This is the shell at the end of an inspection crawler's tether. It joins the tether to a socket on the crawler, and the crawler may be hauled out by it.

Measure z from the socket's mouth, positive toward the tether.
- Socket: bore 18 mm for 15.2 mm inward, then a cone at 30° to the axis down to 16 mm for sealing. A 3.1 mm key slot opens at the mouth and runs 15.5 mm inward.
- Pin insert: 12 mm across, seated from z = −26 to −16.
- Coupling nut: its lip has an 18.3 mm bore and pulls forward on the shell at z = 3. The lip is 3 mm thick, the nut is 24.6 mm across inside just ahead of it, and it must stay captive.
- Tether: 6.5 mm jacket with aramid strands, breaking at 4.4 kN. A 10 mm protective sleeve covers it behind the shell.
- The pins must be lined up before they touch.
- Sewage, 5 m of water.
- 400 a year.

The haul load decides the inside. The aramid is potted in a cone that narrows from 11 to 7.6 mm over 16 mm toward the tether, so a pull wedges it tighter. The load leaves through a 3 mm flange, 21.6 mm across, on which the nut bears. Shear at its 18 mm root is 4,400 N / 170 mm² = 26 MPa.

The shell is turned from both ends in 316 bar, since it lies in sewage. Its 17.9 mm guide has a seat for a 3 mm key, which enters the socket's slot before the pins meet. Ahead of it, a groove in the 15.95 mm nose holds a 1 mm O-ring in the 16 mm bore. About 1.2 mm of wall remains under that groove. The insert's 12 mm seat is round and sets no angle, so the insert must be bonded in while the shell is keyed into its socket and the pins are mated. Only then does the key line up the pins.

A second groove, at z = 6.2, takes a retaining ring behind the nut's lip. It keeps the nut captive and lets it draw the plug out. The rear is bored 10.2 mm for the sleeve and tapers outside.

CAD program (CadQuery, mm):

```python
"""Tether plug. z runs rearward from the socket's mouth. Behind the insert lie the solder room, the cone that anchors the tether's aramid, a throat for its jacket and the seat of the sleeve."""

import cadquery as cq

LEAD = 0.4  # lead-in chamfer of seats and shaft ends
RUN = 0.05
PRESS = 0.04
FINE_GROOVE_W = 1.4
FINE_GROOVE_DEEP = 0.78
SOCKET_BORE = 16
PLUG_L = 47
SLEEVE_D = 10
INSERT_D = 12
INSERT_Z = (-26, -16)
ANCHOR_Z = (-9, 7)
ANCHOR_THROAT = 7.6
SLEEVE_SEAT = 33
GUIDE_D = 18
GUIDE_L = 15
PLUG_SEAL_Z = -19.5
SHELL_KEY, SHELL_KEY_SUNK, SHELL_KEY_Z = 3, 1.8, (-14, -2)  # DIN 6885, 3 x 3; it enters 14 from home, the nut's thread 10 and the pins 5
NUT_RING, NUT_RING_Z = (17, 20.4, 1), 6.2  # a retaining ring keeps the nut captive, and the nut draws the plug as it is undone


def ring(bore, outside, z0, z1):
    return cq.Workplane("XY", origin=(0, 0, z0)).circle(outside / 2).circle(bore / 2).extrude(z1 - z0)


def shaft_groove(d, z):
    """The groove for a fine O-ring that seals in a bore of d, centred on z."""
    return ring(d - 2 * FINE_GROOVE_DEEP, d + 2, z - FINE_GROOVE_W / 2, z + FINE_GROOVE_W / 2)


def keyseat(shaft_d, z, length, width, sunk):
    """The outline of a key's pocket on the +x side of a shaft along z, at its floor."""
    return cq.Workplane("YZ", origin=(shaft_d / 2 - sunk, 0, 0)).center(0, z).slot2D(length, width, 90)


def shell_keyseat(width):
    return keyseat(GUIDE_D - 2 * RUN, sum(SHELL_KEY_Z) / 2, SHELL_KEY_Z[1] - SHELL_KEY_Z[0], width, SHELL_KEY_SUNK)


nose, guide, room, throat, sleeve = (SOCKET_BORE - RUN) / 2, GUIDE_D / 2 - RUN, INSERT_D / 2, ANCHOR_THROAT / 2, SLEEVE_D / 2 + 0.1
plug = (
    cq.Workplane("XZ")
    .polyline([
        (room, INSERT_Z[0] + 0.3), (room + 0.3, INSERT_Z[0]),
        (nose - 0.6, INSERT_Z[0]), (nose, INSERT_Z[0] + 0.6),
        (nose, -GUIDE_L), (guide - LEAD, -GUIDE_L), (guide, -GUIDE_L + LEAD), (guide, 0),
        (10.8, 0), (10.8, 3), (9, 3), (9, PLUG_L - 18), (6.5, PLUG_L),
        (sleeve, PLUG_L), (sleeve, SLEEVE_SEAT), (throat, SLEEVE_SEAT), (throat, ANCHOR_Z[1]),
        (room - 0.5, ANCHOR_Z[0]), (room - 0.5, INSERT_Z[1]), (room, INSERT_Z[1]),
    ])
    .close()
    .revolve(360, (0, 0, 0), (0, 1, 0))
    .cut(shaft_groove(SOCKET_BORE, PLUG_SEAL_Z))
    .cut(shell_keyseat(SHELL_KEY - PRESS).extrude(SHELL_KEY))
    .cut(ring(NUT_RING[0], NUT_RING[1], NUT_RING_Z, NUT_RING_Z + NUT_RING[2] + 0.1))
)

result = plug
```
